This shaft carries the rotor of a 220 V brushed motor and drives a gearbox directly. Zero is the gear-side face of the drive bearing; positive runs into the motor.

- −27.65 to −15.65: the driven gear, with 43 teeth, normal module 0.9, a left-hand helix of 25.8° and a shift of −0.35. Its axis is 27 mm away.
- 0 to 9: bearing 6002, bore 15, located both ways and fitted from the gear end
- 45.5 to 125.5: stack of steel sheets, bore 16
- 163 to 187: commutator, bore 13
- 193 to 202: bearing 6200, bore 10

It runs at 4,700 rpm with 1.1 N m, and 2.2 N m at peaks, when the tooth force across the shaft reaches 430 N and the thrust 190 N. The commutator must run true with the bearings. Plan for 3,000 a year.

A gear 27 mm away with a 43 mm pitch circle leaves 11 mm for the pinion: 11 teeth. That is too small to bore and key, so I cut it on the shaft. Its tips are 13.4 mm across, and the 15 mm bearing passes over them.

Behind the teeth is a 9.2 mm neck, just below their root, so the hob runs out freely. The 430 N tooth force bends it over 18.5 mm, which gives 104 MPa.

A 19 mm collar stops the bearing on one side and the core on the other; a circlip groove holds the bearing's gear side. From the collar to the far end the steps only get smaller, so core, commutator and rear bearing all go on from there.

The core's seat is knurled and 0.06 mm over size, to grip the sheets. The commutator's seat is ground with the bearing journals, so they run true together.

16MnCr5 gives hard teeth on a tough shaft. It is turned, hobbed, case-hardened and ground.

CAD program (CadQuery, mm):

```python
"""Armature shaft. Origin on the axis at the pinion's end, Z into the motor: the brief's zero lies at z = 28.65.
The levels named _Z are heights in the whole gear motor, where the brief's zero is at 56."""

from math import acos, atan, cos, degrees, pi, radians, sin, tan
import cadquery as cq

TEETH, MODULE = 11, 0.9
PRESSURE_ANGLE = 20
SHIFT = 0.35  # pinions plus, wheels minus
THINNING = 0.05  # off each gear's teeth, so 0.1 of backlash a mesh
HELIX = degrees(acos(0.9))  # normal module 0.9 is then 1 across
PITCH_D = TEETH * MODULE / cos(radians(HELIX))
TIP_D = PITCH_D + 2 * MODULE * (1 + SHIFT)


def twist(length):
    """Degrees that a tooth winds on over this length."""
    return degrees(2 * length * tan(radians(HELIX)) / PITCH_D)


DRIVE_BEARING_BORE, REAR_BEARING_BORE, BEARING_W = 15, 10, 9  # 6002 and 6200, both sealed and greased
FIRST_WASHER_W = 1
CLIP_GROOVE_D, CLIP_GROOVE_W = 14.3, 1.1
BEARING_GRIP = 0.01  # interference at ball bearings' inner rings (k5)
CORE_GRIP, COMMUTATOR_GRIP = 0.06, 0.03  # the core's seat is knurled, the commutator's ground true with the journals
LEAD_IN = 0.4
RELIEF_W, RELIEF_DEPTH = 1.3, 0.2  # undercut at a ground shoulder
STEP_Z = 50
FLOAT = 0.15  # end play at each thrust washer
FIRST_THRUST_Z = 41.5
FIRST_FACE = 12
FIRST_TOP_Z = FIRST_THRUST_Z - FLOAT - FIRST_WASHER_W
FIRST_WHEEL_Z = FIRST_TOP_Z - FIRST_FACE
CENTRE_D, CENTRE_DRILL_D, CENTRE_DEPTH = 4, 2, 4
DRIVE_BELL_H = 40
TUBE_L = 103
TUBE_Z = STEP_Z + DRIVE_BELL_H
BELL_Z = TUBE_Z + TUBE_L
BRUSH_H = 41
DRIVE_SEAT_H = 6
REAR_BEARING_H = 56
SHEET = 0.5
SHEETS = 160
CORE_BORE = 16
CORE_L = SHEETS * SHEET
CORE_Z = TUBE_Z + (TUBE_L - CORE_L) / 2
SHAFT_COLLAR_D = 19  # on the armature shaft, between the drive bearing and the core
COMMUTATOR_BORE = 13
COMMUTATOR_Z = BELL_Z + BRUSH_H - 15
DRIVE_BEARING_Z = STEP_Z + DRIVE_SEAT_H
SHAFT_CLIP_Z = DRIVE_BEARING_Z - CLIP_GROOVE_W
PINION_Z, PINION_FACE = FIRST_WHEEL_Z - 1, FIRST_FACE + 2
STEPS = [  # (diameter, upper end)
    (TIP_D, PINION_Z + PINION_FACE),
    (9.2, SHAFT_CLIP_Z - 2),
    (DRIVE_BEARING_BORE, DRIVE_BEARING_Z + BEARING_W),
    (SHAFT_COLLAR_D, CORE_Z),
    (CORE_BORE + CORE_GRIP, CORE_Z + CORE_L),
    (15, COMMUTATOR_Z),
    (COMMUTATOR_BORE, BELL_Z + REAR_BEARING_H),
    (REAR_BEARING_BORE, BELL_Z + REAR_BEARING_H + BEARING_W),
]
SEATS = {2: BEARING_GRIP, 6: COMMUTATOR_GRIP, 7: BEARING_GRIP}


def ring(bore, d, width, z):
    return cq.Workplane("XY", origin=(0, 0, z)).circle(d / 2).circle(bore / 2).extrude(width)


def polar(r, angle):
    return cq.Vector(r * cos(radians(angle)), r * sin(radians(angle)), 0)


def tooth_gaps(start, face):
    """What the hob takes out of a blank from the level start upward; a tooth stands on +X there."""
    across = atan(tan(radians(PRESSURE_ANGLE)) / cos(radians(HELIX)))
    pitch, run_out = PITCH_D / 2, 0.3
    base, root, tip = pitch * cos(across), pitch - MODULE * (1.25 - SHIFT), TIP_D / 2 + 0.1
    foot = max(base + 0.01, root + 0.4 * MODULE)
    half = (pi / 2 + 2 * SHIFT * tan(radians(PRESSURE_ANGLE))) / TEETH - THINNING / (2 * pitch) + tan(across) - across

    def flank_angle(r):
        roll = acos(base / r)
        return degrees(half - tan(roll) + roll)

    radii, step = [foot + (tip - foot) * (k / 5) ** 1.5 for k in range(6)], 360 / TEETH
    gap = step / 2 - flank_angle(foot)
    floor = [polar(root + rise * MODULE, step / 2 + share * gap) for rise, share in ((0.1, -0.74), (0, 0), (0.1, 0.74))]
    tooth = [
        cq.Edge.makeSpline([polar(r, -flank_angle(r)) for r in radii]),
        cq.Edge.makeLine(polar(tip, -flank_angle(tip)), polar(tip, flank_angle(tip))),
        cq.Edge.makeSpline([polar(r, flank_angle(r)) for r in radii[::-1]]),
        cq.Edge.makeSpline([polar(foot, flank_angle(foot)), *floor, polar(foot, step - flank_angle(foot))]),
    ]
    axis = cq.Vector(0, 0, 0), cq.Vector(0, 0, 1)
    teeth = cq.Wire.assembleEdges([edge.rotate(*axis, k * step) for k in range(TEETH) for edge in tooth])
    bottom = cq.Vector(0, 0, start - run_out)
    teeth = teeth.moved(cq.Location(bottom, cq.Vector(0, 0, 1), -twist(run_out)))
    rim = cq.Wire.makeCircle(tip + 1, bottom, cq.Vector(0, 0, 1))
    length = face + 2 * run_out
    return cq.Solid.extrudeLinearWithRotation(rim, [teeth], bottom, cq.Vector(0, 0, length), twist(length))


def shaft_steps():
    """(diameter, lower end, upper end) of each step, measured from the shaft's foot."""
    ends = [0, *(z - PINION_Z for _, z in STEPS)]
    return [(d + SEATS.get(k, 0), ends[k], ends[k + 1]) for k, (d, _) in enumerate(STEPS)]


def shaft_reliefs():
    """(diameter, lower end) of the undercut at each ground seat's shoulder."""
    steps, grooves = shaft_steps(), []
    for k in SEATS:
        (d, low, high), under = steps[k], STEPS[k][0] - 2 * RELIEF_DEPTH
        grooves.append((under, low if steps[k - 1][0] > d else high - RELIEF_W))
    return grooves


def shaft_profile():
    """The corners of the steps, their outer edges chamfered."""
    steps, corners = shaft_steps(), []
    for k, (d, low, high) in enumerate(steps):
        below = steps[k - 1][0] if k else 0
        above = steps[k + 1][0] if k + 1 < len(steps) else 0
        end_d = d - 2 * LEAD_IN
        corners += [(end_d, low), (d, low + LEAD_IN)] if below < end_d else [(d, low)]
        corners += [(d, high - LEAD_IN), (end_d, high)] if above < end_d else [(d, high)]
    return corners


def shaft_blank():
    """A turned shaft with its undercuts and a centre hole in each end."""
    outline = shaft_profile()
    length, cone = outline[-1][1], (CENTRE_D - CENTRE_DRILL_D) / 2 / tan(radians(30))
    centre = [(CENTRE_D, 0), (CENTRE_DRILL_D, cone), (CENTRE_DRILL_D, CENTRE_DEPTH), (0, CENTRE_DEPTH + 0.3 * CENTRE_DRILL_D)]
    profile = [*centre[::-1], *outline, *[(d, length - z) for d, z in centre]]
    body = (
        cq.Workplane("XZ")
        .polyline([(d / 2, z) for d, z in profile])
        .close()
        .revolve(360, (0, 0, 0), (0, 1, 0))
    )
    for d, z in shaft_reliefs():
        body = body.cut(ring(d, d + 1, RELIEF_W, z))
    return body


result = (
    shaft_blank()
    .cut(tooth_gaps(0, PINION_FACE))
    .cut(ring(CLIP_GROOVE_D, DRIVE_BEARING_BORE + 1, CLIP_GROOVE_W, SHAFT_CLIP_Z - PINION_Z))
)
```
